At the rear end of a toy's worm shaft, one piece must take the drive in, carry the shaft and bear its thrust. Taking z = 0 at its inner face and z outward, the worm's 6.4 mm hub enters by 0.8 mm, the shaft's 3 mm hexagon ends at z = 4.1, and the bearing is an open slot 3.2 mm wide from z = 5.4 to a blind end at z = 7.95; a 12-tooth acetal gear of module 0.5, profile shift +0.3, its teeth reaching from z = 0.5 to z = 4.5, meshes at a centre distance of 10.5 mm and must be slowed 2.5 times. It passes 21 mN m and a thrust of 16 N, greased and in both directions, inside a housing of 16.8 mm bore that is 4 mm deep from z = 0 and then narrows to 9 mm, and 50,000 are needed a year.

A ratio of 2.5 on 12 teeth means 30 teeth. The mate's +0.3 shift avoids undercut, so this gear takes -0.3 and the centre distance stays at 0.5 × 42 / 2 = 10.5 mm. It is 15.7 mm over its tips, 0.55 mm clear of the housing all round.

I mould it in PA6, because it runs against acetal and two different plastics wear less on each other. Tooth load is only 21 / 7.5 = 2.8 N, on the 3.2 mm of this gear's 3.7 mm face that meets the mate.

Everything sits on one axis in one piece. A 6.5 mm cup centres the worm's hub. Behind it a hexagon socket, 0.04 mm under the shaft's size, is pressed on and carries the torque. Then come a 3 mm journal, 2.4 mm long, and a pip that narrows to 1.4 mm. The pip takes the thrust at a small radius, where friction costs least, with 0.15 mm of end play.

CAD program (CadQuery, mm):

```python
"""Shaft gear."""

import math
import cadquery as cq

SLIP = 0.1  # on a fit that stands still
SNUG = 0.04  # the hexagon socket is this much smaller than the shaft, across flats, so that it grips
WORM_HUB = 6.4
SHAFT_AF = 3
SHAFT_Y = (-51.3, 55.7)
REAR_WORM = (6.3, 52.4)
CAP_CUP = 0.8
CAP_FLOOR = 0.9
GEAR_FACE = 3.7
JOURNAL_D = 3
JOURNAL_L = 2.4
PIP_D = 1.4
PIP_L = 0.4
MODULE = 0.5
GEAR_TEETH = 30
SHIFT = 0.3

overhang = SHAFT_Y[1] - REAR_WORM[1]


def post(d, z0, z1, draft):
    """A round post or core pin, d across at z0; it narrows toward z1 by the draft."""
    height = abs(z1 - z0)
    top = d / 2 - height * math.tan(math.radians(draft))
    return cq.Workplane(obj=cq.Solid.makeCone(d / 2, top, height, cq.Vector(0, 0, z0), cq.Vector(0, 0, z1 - z0)))


def gear(module, teeth, shift, thinning):
    """Involute teeth of 20 degrees; one tooth points along x."""
    pitch, pressure = module * teeth / 2, math.radians(20)
    base, tip, root = pitch * math.cos(pressure), pitch + module * (1 + shift), pitch - module * (1.25 - shift)
    thickness = module * (math.pi / 2 + 2 * shift * math.tan(pressure)) - thinning

    def flank(r, k, side):
        roll = math.acos(min(base / r, 1))
        half = thickness / 2 / pitch + math.tan(pressure) - pressure - math.tan(roll) + roll
        angle = 2 * math.pi * k / teeth + side * half
        return r * math.cos(angle), r * math.sin(angle)

    middle = (root + tip) / 2
    profile = cq.Workplane("XY").moveTo(*flank(root, 0, -1))
    for k in range(teeth):
        if k:
            profile = profile.lineTo(*flank(root, k, -1))
        profile = (
            profile.threePointArc(flank(middle, k, -1), flank(tip, k, -1))
            .lineTo(*flank(tip, k, 1))
            .threePointArc(flank(middle, k, 1), flank(root, k, 1))
        )
    return profile.close()


def cap_hub(d):
    """A hub round the shaft's end, its journal and its pip."""
    root = CAP_CUP + overhang + CAP_FLOOR
    tip = root + JOURNAL_L
    return (
        cq.Workplane("XZ")
        .lineTo(d / 2, 0)
        .lineTo(d / 2, root - 0.3)
        .tangentArcPoint((d / 2 - 0.3, root), relative=False)
        .lineTo(JOURNAL_D / 2, root)
        .lineTo(JOURNAL_D / 2, tip)
        .lineTo(PIP_D / 2, tip + PIP_L)
        .lineTo(0, tip + PIP_L)
        .close()
        .revolve(360, (0, 0), (0, 1))
    )


def make_shaft_gear():
    # Caps the shaft's rear end, inside the housing
    cup = cq.Workplane("XY").circle((WORM_HUB + SLIP) / 2).extrude(CAP_CUP)
    hexagon = (
        cq.Workplane("XY", origin=(0, 0, CAP_CUP))
        .polygon(6, 2 * (SHAFT_AF - SNUG) / math.sqrt(3))
        .extrude(overhang)
    )
    return (
        gear(MODULE, GEAR_TEETH, -SHIFT, 0.06)
        .extrude(GEAR_FACE)
        .cut(post(11, GEAR_FACE, 2, 5))
        .union(cap_hub(6.4))
        .cut(cup)
        .cut(post(WORM_HUB + SLIP + 0.6, 0, 0.45, 35))
        .cut(hexagon)
    )


result = make_shaft_gear()
```
